A breaker truck of up to 500 kg rolls on four iron wheels, and each needs an axle: 1,200 a year.

The wheel runs between the two legs of a steel channel. Take x = 0 at the wheel side of the inner leg, which is 5 mm thick and has a 16.5 mm hole. The outer leg lies from x 50 to 55 and has a 24.5 mm hole. The wheel's hub is 39 mm long, with a plain bronze bush of 20 mm bore, and its middle is at x 20. It must turn freely and stay in place sideways.

On an uneven floor only two wheels may touch, so one axle carries 500 x 9.81 / 2 = 2.45 kN. The truck is pushed by hand, slowly. The axle must go in from outside, and the legs must not be drawn together. Indoors, -25 to +40 °C.

Fitted from outside, the axle has to grow thicker toward its head: M16 thread, 19.9 mm journal, 24 mm collar, hexagon.

The nut draws the journal's shoulder against the inner leg and clamps only that leg. The collar passes through the outer leg, and the head stops 0.5 mm short of it, so tightening can't pull the channel together. The journal is 40 mm long, which gives the 39 mm hub 1 mm of play between leg and collar.

On the bush, 2,450 / (20 x 39) = 3 MPa is light for bronze. The weakest place is the thread's root at the shoulder. Until the outer leg takes up its 0.25 mm of play, the axle is a cantilever: 2,450 N x 20 mm / 244 mm³ = 201 MPa. C45 takes that with more in hand than mild steel would.

It is turned from 30 mm hexagon bar, so the head needs no milling for the spanner. Zinc plating protects it.

The part in build123d (millimetres):

```python
"""Axle. z = 0 is the shoulder that the nut draws against the carrier's inner leg."""

from build123d import *

HUB_W = 39
AXLE_HEAD = 30
CARRIER_W = 60
CARRIER_T = 5


def outline(*corners):
    """A polygon; a corner (u, v, r) is rounded."""
    with BuildSketch() as s:
        Polygon(*[c[:2] for c in corners], align=None)
        for c in corners:
            if len(c) > 2:
                fillet(s.vertices().sort_by_distance((c[0], c[1], 0))[0], c[2])
    return s.sketch


def hexagon(flats):
    with BuildSketch() as s:
        RegularPolygon(flats / 2, 6, major_radius=False)
    return s.sketch


SKETCH_PLANES = {"X": (Plane.YZ, Vector(1, 0, 0)), "Y": (Plane.XZ, Vector(0, 1, 0)), "Z": (Plane.XY, Vector(0, 0, 1))}


def pad(sketch, start, end, along="Z", mode=Mode.ADD):
    """Extrudes between two coordinates. The sketch's (u, v) are (y, z) along X, (x, z) along Y and (x, y) along Z."""
    plane, way = SKETCH_PLANES[along]
    extrude(Pos(way * start) * (plane * sketch), end - start, dir=way, mode=mode)


def lathe(*profile, mode=Mode.ADD):
    """Revolves a closed profile of (radius, z) about z."""
    revolve(Plane.XZ * outline(*profile), Axis.Z, mode=mode)


seat, head = HUB_W + 1, CARRIER_W - CARRIER_T + 0.5
with BuildPart() as p:
    lathe((0, -24), (6.5, -24), (8, -22.5), (8, 0), (9.45, 0), (9.95, 0.5), (9.95, seat), (12, seat), (12, head), (0, head))
    pad(hexagon(AXLE_HEAD), head, head + 6)

result = p.part
```
